- Closes an opening through which the user wipes and rinses a robot vacuum's dust chamber. It opens by hand, without tools.
- Opening in the cup's lid: 46 × 52 mm, corner radius 6. Round it, 2 mm below the lid's top, runs a ledge 2 mm wide. The opening goes on for 2 mm below the ledge.
- The cup slides in under ribs that pass 0.3 mm above the lid, so nothing may stand proud.
- Below the opening there are 40 mm of free depth.
- Suction pulls it inward; allow 10 kPa, so 24 N. It must be airtight.
- Dust, water and detergent.
- 200,000 a year.

Nothing may stand above the lid, so the grip has to go downward. The hatch has a dish 24 × 28 mm and 7 mm deep, with a bar across it that ends 0.5 mm below the surface. Nearly 13 mm on each side of the bar leave room for finger and thumb.

The hatch is one piece of EPDM, so it needs no hinge, catch or separate seal. Its 2 mm plate fills the recess and lies on the ledge all round. Suction presses it onto that ledge, so it seals better the harder the fan pulls.

Below the plate a rim 2.6 mm wide goes 4 mm down. It is 0.4 mm a side larger than the opening and tapers by 3° to 0.2 mm at its foot, so it starts with a light squeeze, then grips. It holds the hatch when the suction is off, and peels out from the bar.

CAD program (CadQuery, mm):

```python
"""Cup hatch. Peels out by its bar, so that the dust chamber can be wiped and rinsed.
z = 0 is the lid's top; the opening's middle is at x = 0, y = 76."""

import cadquery as cq

WALL = 2
CUP_HATCH = (0, 76, 46, 52, 6)

U, V, WIDTH, HEIGHT, RADIUS = CUP_HATCH


def oblong(width, height, radius):
    return cq.Sketch().rect(width, height).vertices().fillet(radius)


def grown(by):
    """The opening's outline, larger by this much all round."""
    return oblong(WIDTH + 2 * by, HEIGHT + 2 * by, RADIUS + by)


def level(z):
    return cq.Workplane("XY", origin=(U, V, z))


plate = level(0).placeSketch(grown(2.03)).extrude(-WALL)

# the frame's wall is 2.6 thick at the plate and narrows on both sides
frame = (
    level(-WALL).placeSketch(grown(0.4)).extrude(-4, taper=3)
    .cut(level(-WALL).placeSketch(grown(0.4 - 2.6)).extrude(-4, taper=-3))
)

cup = level(-WALL).placeSketch(oblong(28, 32, 8)).extrude(WALL - 9, taper=3)
pocket = level(0).placeSketch(oblong(24, 28, 6)).extrude(-7, taper=3)
bar = level(-7.5).rect(26, 2.6).extrude(7, taper=2)

result = plate.union(frame).union(cup).cut(pocket).union(bar)
```
